Design the axle for a fixed wheel of a hand-pushed lift table. The wheel turns on its own ball bearings, so the axle only has to carry it.

- The wheel's inner sleeve is 48 mm long with a 12 mm bore.
- Two fork plates, each 5 mm thick, stand 50 mm apart inside and 60 mm outside. Welding may shift the outside width by 1 mm. Both are reamed to 12 mm in line.
- The worst load is 3.2 kN on one wheel, when the table stands on two diagonal wheels at 1.5 times its rating.
- A worn wheel must be changeable with hand tools.
- Indoor floors, sometimes mopped.
- Quantity: 4,000 a year.

A plain pin with a head at one end and a clip at the other can be pulled out sideways, so I turn a headed pin from C45 bar and zinc plate it.

The body is 11.9 mm, a sliding fit in the 12 mm bores. The sleeve spreads the load over 48 mm, between supports 55 mm apart. The moment is 3,200 x 7.75 = 24,800 Nmm and the bending stress 150 MPa, well within C45.

The head is 18 mm in diameter and 3 mm thick. An E-clip sits in a 9 mm groove, 1.2 mm wide, that starts 61.6 mm from the head. This gives 1.6 mm of float on a 60 mm fork, so a fork welded 1 mm too wide still takes the clip. The groove lies outside the fork plates, where there is no bending. The pin runs on to 66.3 mm, which leaves solid metal behind the groove, and both ends are chamfered.

The model, in build123d:

```python
"""Axle pin."""

from build123d import *

STRIP = 4
PLATE = 5
BAR = 10
THICK_BAR = 12
SHAFT = 25
PIN = 20
SMALL_PIN = 12
PLAY = 0.1
END_PLAY = 0.3
WELD_PLAY = 2
PRESS = 0.04
EDGE = 0.5
MOUTH, MOUTH_L = 1.4, 2  # 20 degree lead-in for a seal: on the diameter, length
PIN_HEAD, PIN_RIM, PIN_TAIL, PIN_FLOAT = 3, 3, 5, 0.8  # a pin floats each way, for lugs that are jig-welded to +-1
PIN_SLACK = 2 * PIN_FLOAT - END_PLAY
GROOVES = {SHAFT: (23.9, 1.3), PIN: (19, 1.3), SMALL_PIN: (9, 1.2)}  # diameter and width, DIN 471 and DIN 6799
LARGE_BUSH_L = 20
LUG_YS = (119, 76)
PUMP_LUG_Y = 52
SLEEVE_L = 48
FORK_GAP = SLEEVE_L + WELD_PLAY
FORK_OUT = FORK_GAP + 2 * PLATE
INSIDE = 123
LOWER_OUTSIDE = INSIDE + THICK_BAR
UPPER_OUTSIDE = INSIDE + BAR
TUBE_L = 2 * INSIDE - WELD_PLAY
CENTRE_BOSS_L = 72
RAM_LUG_Y = 29
DECK_LUG_T = 8
DECK_LUG_YS = UPPER_OUTSIDE + (WELD_PLAY + DECK_LUG_T) / 2, INSIDE - WELD_PLAY - DECK_LUG_T / 2
CRANK_D = 30
LINK_Y = 12.5
CHEEK_Y = (CRANK_D + PLATE) / 2
FLIP, STANDING = Rot(180, 0, 0), (Align.CENTER, Align.CENTER, Align.MIN)
PINS = {"pivot": (PIN, LUG_YS[0] - LUG_YS[1] + BAR + PIN_SLACK),
        "deck": (PIN, DECK_LUG_YS[0] - DECK_LUG_YS[1] + DECK_LUG_T + PIN_SLACK),
        "centre": (SHAFT, LOWER_OUTSIDE - TUBE_L / 2 + CENTRE_BOSS_L + WELD_PLAY, THICK_BAR),
        "ram": (SHAFT, 2 * RAM_LUG_Y + LARGE_BUSH_L + PIN_SLACK),
        "pump": (PIN, 2 * PUMP_LUG_Y + BAR + PIN_SLACK), "axle": (SMALL_PIN, FORK_OUT + PIN_SLACK),
        "drive": (SMALL_PIN, 2 * CHEEK_Y + PLATE + PIN_SLACK), "plunger": (SMALL_PIN, 2 * LINK_Y + STRIP)}


def turned(steps, bores=(), grooves=(), start=0, edge=EDGE, mouths=False):
    """Steps and bores are (diameter, end) along z; grooves are (diameter, start, width) on the outside."""
    def stairs(rows):
        starts = [start] + [end for _, end in rows]
        return [(d / 2, z) for (d, end), begin in zip(rows, starts) for z in (begin, end)]
    with BuildPart() as piece:
        with BuildSketch(Plane.XZ) as section:
            outer = stairs(steps)
            Polygon(*outer, *reversed(stairs(bores or [(0, steps[-1][1])])), align=None)
            chamfer([section.vertices().sort_by_distance(end)[0] for end in (outer[0], outer[-1])], edge)
            for d, z, width in grooves:
                with Locations((d / 2, z)):
                    Rectangle(d, width, align=Align.MIN, mode=Mode.SUBTRACT)
        revolve(axis=Axis.Z)
        if mouths:
            bore, length = bores[-1]
            with Locations(Pos(), Pos(0, 0, length) * FLIP):
                Cone((bore + MOUTH) / 2, bore / 2, MOUTH_L, align=STANDING, mode=Mode.SUBTRACT)
    return piece.part


def ring_groove(d, grip):
    return GROOVES[d][0], grip + END_PLAY, GROOVES[d][1]


def headed_pin(d, grip, neck=0):
    return turned([(d + 2 * PIN_RIM, 0), *([(d + PRESS, neck)] if neck else []), (d - PLAY, grip + PIN_TAIL)],
                  grooves=[ring_groove(d, grip)], start=-PIN_HEAD)


name = "axle"

result = headed_pin(*PINS[name])
```
